Shopping hangs in a soft bag in front of a walker's seat. Design the bag's side panel.

- Two hooks carry each side. Their 4 mm rivets are 93 mm apart on a nearly level line; take the rear rivet as datum.
- The hooks are 18 mm wide and hang from a rail 34 mm above the rivets.
- One strip of cloth forms the back, bottom and front, and is sewn to the panel's edge.
- The two sides hang about 250 mm apart on average. The bag must hold at least 8 litres.
- Shopping of 5 kg: 12.5 N a rivet.
- Bolts of the folding frame end 39 mm behind the rear rivet beside the panels, and 34 mm behind it midway between them. Castors swing 305 mm below the rivets.
- The frame folds flat sideways, and the bag with it. It gets rained on.

4,000 panels a year.

Eight litres over 250 mm of width needs 32,000 mm² of side. The panel is 175 mm long and 234 mm deep, and with its corners taken off it has about 36,000 mm². The strip lies inside the edge and encloses about 33,000 mm² of that, or 8.2 litres.

It is polyester cloth, 1 mm thick: limp, so it folds with the frame, and little harmed by rain. A steel-rule die cuts the outline and both rivet holes in one stroke, so the holes keep their 93 mm.

The rear edge is 36 mm behind the rear rivet, just clear of the bolts beside it. The strip is sewn 4 mm inside that edge, and so clears the bolt in the middle by 2 mm while the bag is empty. Filled, the limp strip bulges back onto the bolt, whose bare end would chafe through it. The frame's designer is therefore asked for a smooth polyethylene cap, pushed over that M10 bolt's end and its nut: 16 mm across flats and 14 mm deep inside, and 1 mm thick at its end. The empty strip clears the cap by 1 mm, and the full one rests on it. The bottom is 218 mm below the rivets, well above the castors. The lower corners have radii of 32 and 46 mm, and the front edge bends at 250 mm, so the long strip can be sewn round without a sharp turn.

The 4.2 mm holes lie 16 mm below the top edge, which leaves cloth above each rivet. Between the hooks the top edge has a scallop, 66 mm wide and 22 deep.

The model, in build123d:

```python
"""Bag side; x runs forward and y up, and the rear rivet is at (81, 170)."""

import math
from build123d import *

CUT = Mode.SUBTRACT
RAIL_Z = 204
RIVET_HOLE_D = 4.2
HOOKS_AT = (81, 174)
HOOK_DROP = 34
BAG_T, BAG_REAR, BAG_TOP = 1, 48, 186
BAG_SIDE = ((-3, 0, 3), (-3, -234, 32), (114, -234, 46), (172, -127, 250), (172, 0, 3))  # from a point 3 ahead of the panel's top rear corner


def sin(a):
    return math.sin(math.radians(a))


def tan(a):
    return math.tan(math.radians(a))


def corners(points, grow=0.0):
    """Corners (x, y, radius) of an outline that runs anticlockwise, moved out by grow."""
    moved = []
    for before, here, after in zip([points[-1], *points[:-1]], points, [*points[1:], points[0]]):
        at = Vector(*here[:2])
        into, out = (at - Vector(*before[:2])).normalized(), (Vector(*after[:2]) - at).normalized()
        at += Vector(into.Y + out.Y, -into.X - out.X) * (grow / (1 + into.dot(out)))
        radius = max(here[2] + grow * math.copysign(1, into.cross(out).Z), 0.2) if len(here) > 2 and here[2] else 0
        moved.append((at.X, at.Y, radius))
    return moved


def shape(points, grow=0.0):
    """A face inside those corners, each rounded by its radius."""
    points, runs = corners(points, grow), []
    for before, (x, y, radius), after in zip([points[-1], *points[:-1]], points, [*points[1:], points[0]]):
        at = Vector(x, y)
        back, on = (Vector(*before[:2]) - at).normalized(), (Vector(*after[:2]) - at).normalized()
        half = back.get_angle(on) / 2
        runs.append((at + back * (radius / tan(half)), at + (back + on).normalized() * (radius / sin(half) - radius), at + on * (radius / tan(half))) if radius else (at, None, at))
    edges = []
    for (start, middle, end), following in zip(runs, runs[1:] + runs[:1]):
        edges += [Edge.make_three_point_arc(start, middle, end)] if middle is not None else []
        edges += [Edge.make_line(end, following[0])] if (end - following[0]).length > 1e-6 else []
    return Face(Wire(edges))


SCALLOP_W, SCALLOP_H = 66, 22
BAG_EDGE = [(BAG_REAR + x, BAG_TOP + z, r) for x, z, r in BAG_SIDE]


def bag_side_outline():
    middle, notch = sum(HOOKS_AT) / 2, []
    for side in (1, -1):
        notch.append([(middle + side * SCALLOP_W / 2, BAG_TOP, 2), (middle + side * SCALLOP_W / 4, BAG_TOP - SCALLOP_H, 28)][::side])
    return BAG_EDGE + notch[0] + notch[1]


with BuildPart() as piece:
    extrude(shape(bag_side_outline()), BAG_T / 2, both=True)
    with Locations([(x, RAIL_Z - HOOK_DROP) for x in HOOKS_AT]):
        Cylinder(RIVET_HOLE_D / 2, BAG_T, mode=CUT)

result = piece.part
```
